A spring-closed brake needs a moving plate that twelve springs on a 58 mm circle press on a friction lining, 44 to 52 across, with 372 N, and that an electromagnet draws back by 0.2. The magnet's poles are rings from 32 to 40 and from 52 to 64 across, and 0.55 mWb must cross from one to the other through the plate; three fixed spacers, 5 across, stand on the 58 circle at 120° and must guide it and stop it from turning under 3.1 N m, while a hub 21 across spins in the middle. The brake works dry, and 1,500 plates are used yearly.

Flux and flatness decide this plate. Mild steel carries the field, and at the edge of the inner pole a 3 mm plate offers π × 40 × 3 = 377 mm², so 0.55 mWb makes 1.46 T. At 2 mm it would be 2.2 T, beyond what mild steel carries well.

The ring runs from 32 to 64 to cover both poles, and leaves ample room round the hub. I laser-cut it from thicker sheet and grind both faces, since a stroke of 0.2 leaves little room for warp.

The spacers run in three slots 5.4 wide, with 0.2 of play on each side so that the plate does not jam. Closed holes would leave only 0.3 of metal at the rim, so the slots are open. They end 26.3 from the axis, just outside the lining's 26, and its track stays whole. The price of the play is a small turn of the plate before the spacers take its share of the torque.

The part in build123d (millimetres):

```python
"""Armature."""

from math import cos, radians, sin
from build123d import *

def polar(radius, angle):
    return radius * cos(radians(angle)), radius * sin(radians(angle))


def circle_of(diameter, count, start=0):
    return [polar(diameter / 2, start + 360 * i / count) for i in range(count)]


BRAKE_D = 64
BRAKE_BORE = 32
BRAKE_CIRCLE = 58
SPACER_START = 60
SPACER_HOLES = circle_of(BRAKE_CIRCLE, 3, SPACER_START)
ARMATURE_T = 3
GUIDE_W = 5.4


def ring_face(bore, outside):
    with BuildSketch() as ring:
        Circle(outside / 2)
        Circle(bore / 2, mode=Mode.SUBTRACT)
    return ring.sketch


def armature_face():
    with BuildSketch() as plate:
        add(ring_face(BRAKE_BORE, BRAKE_D))
        with PolarLocations(BRAKE_D / 2, len(SPACER_HOLES), SPACER_START):
            SlotCenterToCenter(BRAKE_D - BRAKE_CIRCLE, GUIDE_W, mode=Mode.SUBTRACT)
    return plate.sketch


with BuildPart() as armature:
    extrude(armature_face(), ARMATURE_T)

result = armature.part
```
